- Last pinion of a skate's drive: it turns two rollers at once, one on each side of it.
- Positions in mm from the inner end of the rollers' teeth, outward.
- Rollers: 35 teeth each, module 3, 20 degrees, profile shift -0.5, at 0 to 30; axes 82.5 away on opposite sides. Ratio 1.75.
- A sheet cover stands at 31.5.
- A wall at -14 to -2 has a 55 mm hole.
- The driving gear's hub reaches from -87.5 to -13.5. Its bore is a hexagon of 32.1 across flats, opening to 38 round for the outermost 27.
- A washer 31 x 56 x 4 must be held against the hub's inner end.
- The pinion goes in from outside, after the gear.
- 840 N m peak, both directions; 600 a year.

The ratio gives 20 teeth. A shift of +0.5 answers the rollers' -0.5 and keeps the centre distance of 82.5.

Both rollers push on the teeth from opposite sides. Pulling alike, they cancel; one alone bends the shank with 28 kN x 28 mm, or about 150 MPa, so the pinion can overhang. On a hexagon of 32 the torque gives 840,000 / (0.188 x 32³) = 136 MPa of shear, modest for case-hardened 16MnCr5.

The shaft is one piece with the teeth. A ground shank of 37.97, 26 long, centres it in the gear's round bore. The hexagon behind it only drives, and its corners are turned to 36.5. A 44 mm neck passes the wall with 5.5 all round.

At the inner end a 30 mm stub carries the washer and a circlip in a groove 1.6 wide. The neck's shoulder stands 0.4 off the hub, so that the circlip may find its groove behind a thick washer, of up to 4.3. For this the hexagon ends at -86.5, 1 mm inside the hub, and the stub starts there. Flush with the hub, at -87.5, it would stop the washer's 31 mm bore and leave only 4.0 up to the groove, 0.3 too little. With the pinion pushed in by its 0.4, the hexagon still ends 0.6 inside, and the washer has 4.4.

It is turned from bar, milled, hobbed, hardened and ground.

The part in CadQuery (millimetres):

```python
"""Output pinion."""

import math
import cadquery as cq

PLATE = 12
INNER_X = 150  # inner walls' inside faces
WALL_X = INNER_X + PLATE
AXLE_FIT = 0.03
MODULE, PRESSURE_ANGLE, BACKLASH, FACE = 3, 20, 0.15, 30
OUTPUT_TEETH = 20
OUTPUT_SHIFT = 0.5  # profile shift, plus on the output pinion and minus on the rollers, whose teeth so clear the closed pan
GEAR_X = WALL_X + 2  # the rollers' teeth and the output pinion
FRAME_T = 20
GEAR_FLOAT = 0.5
REDUCTION_BEARING = (52, 68, 22)  # RNA4909, C0 73 kN: about 10 kN on each, and 60 on the outer if one roller drives alone
REDUCTION_FACE = FACE + FRAME_T - REDUCTION_BEARING[2]
HEX_AF = 32
HEX_D = 36.5
HEX_SHORT = 1  # the hexagon ends this far inside the gear's hub, as it can't enter the washer; more than NECK_PLAY
SHANK_D = 38
SHANK_L = 26
NECK_D = 44
STUB_D = 30
STUB_L = 11
CLIP_GROOVE_D = 28.6
CLIP_SLOT = 1.6
WASHER_T = 4
NECK_PLAY = 0.4  # between the output pinion's neck and the gear's hub, so that the circlip seats behind the thickest washer
FRAME_GAP, HUB_L = FACE + 2 * GEAR_FLOAT, REDUCTION_BEARING[2] + 2 * GEAR_FLOAT
AXLE_PLATE_X = INNER_X - FRAME_T
GAP_X = AXLE_PLATE_X - FRAME_GAP
FRAME_GEAR_X = GAP_X + GEAR_FLOAT
NECK_Z = FRAME_GEAR_X + REDUCTION_FACE + HUB_L + NECK_PLAY - GEAR_X
STUB_Z = NECK_Z - NECK_PLAY - REDUCTION_FACE - 2 * HUB_L + HEX_SHORT
CLIP_Z = STUB_Z - HEX_SHORT - WASHER_T
LEAD_IN = 0.5


def on_circle(pcd, angle):
    return pcd / 2 * math.cos(math.radians(angle)), pcd / 2 * math.sin(math.radians(angle))


def disc(d, z0, z1):
    return cq.Workplane("XY", origin=(0, 0, z0)).circle(d / 2).extrude(z1 - z0)


def hexagon(across_flats, z0, z1):
    across_corners = across_flats / math.cos(math.radians(30))
    return cq.Workplane("XY", origin=(0, 0, z0)).polygon(6, across_corners).extrude(z1 - z0)


def tip_diameter(teeth, shift=0):
    return MODULE * (teeth + 2 + 2 * shift)


def gear_outline(teeth, shift=0):
    """Involute teeth, the first on +x."""
    pitch_r, tip_r = MODULE * teeth / 2, tip_diameter(teeth, shift) / 2
    base_r, root_r = pitch_r * math.cos(math.radians(PRESSURE_ANGLE)), tip_r - 2.25 * MODULE
    thickness = MODULE * (math.pi / 2 + 2 * shift * math.tan(math.radians(PRESSURE_ANGLE))) - BACKLASH

    def involute(r):
        angle = math.acos(min(base_r / r, 1))
        return math.tan(angle) - angle

    def flank(r, side, centre, wider=0):
        half = thickness / (2 * pitch_r) + involute(pitch_r) - involute(r) + wider / r
        return on_circle(2 * r, centre + side * math.degrees(half))

    def root_fillet(side, centre):
        return [flank(root_r, side, centre, (0.4 - 0.15 * shift) * MODULE), flank(root_r, side, centre), flank(start_r, side, centre)]

    start_r = max(base_r, root_r + 0.35 * MODULE)
    radii = [start_r + (tip_r - start_r) * (k / 4) ** 1.4 for k in range(5)]
    outline = cq.Workplane("XY")
    for k in range(teeth):
        centre, following = 360 * k / teeth, 360 * (k + 1) / teeth
        outline = (
            outline.bezier(root_fillet(-1, centre))
            .spline([flank(r, -1, centre) for r in radii])
            .threePointArc(on_circle(2 * tip_r, centre), flank(tip_r, 1, centre))
            .spline([flank(r, 1, centre) for r in reversed(radii)])
            .bezier(root_fillet(1, centre)[::-1])
            .threePointArc(on_circle(2 * root_r, (centre + following) / 2), root_fillet(-1, following)[0])
        )
    return outline.close()


# Its two meshes lie opposite, so their forces make a couple and the overhung shank carries little but torque.
teeth, shank, end = gear_outline(OUTPUT_TEETH, OUTPUT_SHIFT), SHANK_D - AXLE_FIT, STUB_Z - STUB_L
pinion = (
    hexagon(HEX_AF, STUB_Z, NECK_Z - SHANK_L)
    .intersect(disc(HEX_D, STUB_Z, NECK_Z - SHANK_L))
    .union(disc(shank, NECK_Z - SHANK_L, NECK_Z).faces("<Z").edges().chamfer(LEAD_IN))
    .union(disc(NECK_D, NECK_Z, 0))
    .union(teeth.extrude(FACE))
    .union(disc(STUB_D, CLIP_Z, STUB_Z))
    .union(disc(CLIP_GROOVE_D, CLIP_Z - CLIP_SLOT, CLIP_Z))
    .union(disc(STUB_D, end, CLIP_Z - CLIP_SLOT).faces("<Z").edges().chamfer(LEAD_IN))
)

result = pinion
```
